Inside a loader's control cabinet, one panel carries about 7.5 kg of electrical units and joins them to earth. Heights count from the cabinet's floor and x from its middle: the panel goes in through an opening 336 wide, from 22 to 893 high, and rests on M5 standoffs at x = ±148, heights 55, 485 and 861. Everything on it is held by M4 screws: three drives at x = 77.5, heights 302, 478, 492, 668, 682 and 858; a controller at x = -115, heights 672 and 788; two rails at x = ±132, heights 110 and 240; and an earth lug at x = -148, height 130. The loader is built 120 times a year.

The panel must conduct as well as carry, so I choose galvanised DX51D sheet and leave it unpainted. The zinc gives each drive and the earth lug bare metal to sit on, with no masking or scraping.

It is 4 mm thick for the sake of the threads. An M4 thread then has nearly six turns, while 2 mm sheet would give fewer than three. The 13 threads are tapped directly, so the units come off from the front without nuts behind the panel.

The outline is 330 x 830 mm, with 4 mm corners. It passes the opening with 3 mm at each side, so the panel can be wired on the bench and put in whole. Six 5.5 mm holes meet the standoffs; they lie 17 mm from the side edges. Laser cutting makes outline and holes in one go, and nothing is bent.

The part in CadQuery (millimetres):

```python
"""Mounting panel."""

import cadquery as cq


def both(offset, middle=0):
    return [middle - offset, middle + offset]


def row(pitch, count, middle=0):
    return [middle + pitch * (k - (count - 1) / 2) for k in range(count)]


def spots(xs, zs):
    """Places on the panel, one for each combination of x and z."""
    return [(x, z) for x in xs for z in zs]


CLEARANCE = {3: 3.4, 4: 4.5, 5: 5.5, 6: 6.6, 8: 9, 12: 13.5, 24: 26}
CABINET_H = 915
PANEL_W, PANEL_H, PANEL_T, PANEL_Y = 330, 830, 4, 10
PANEL_SCREWS = spots(both(148), [55, 485, 861])
EARTH_HOLES = [(-148, 130)]
UNITS = {  # width, height, depth, places on the panel
    "Servo drive": (175, 160, 50, [(77.5, z) for z in row(-190, 3, 580)]),
    "Controller": (50, 100, 80, [(-115, 730)]),
}
DIN_RAIL_ZS = [110, 240]
DIN_SCREWS = spots(both(132), DIN_RAIL_ZS)


def unit_screws(name):
    _, height, _, places = UNITS[name]
    return [(x, screw_z) for x, z in places for screw_z in both(height / 2 + 8, z)]


panel = (
    cq.Workplane("XZ", origin=(0, PANEL_Y, 0))
    .moveTo(0, CABINET_H / 2)
    .rect(PANEL_W, PANEL_H)
    .extrude(-PANEL_T)
    .edges("|Y")
    .fillet(4)
    .pushPoints(PANEL_SCREWS)
    .hole(CLEARANCE[5])
)
for name in UNITS:
    panel = panel.pushPoints(unit_screws(name)).hole(4)
panel = panel.pushPoints(DIN_SCREWS + EARTH_HOLES).hole(4)

result = panel
```
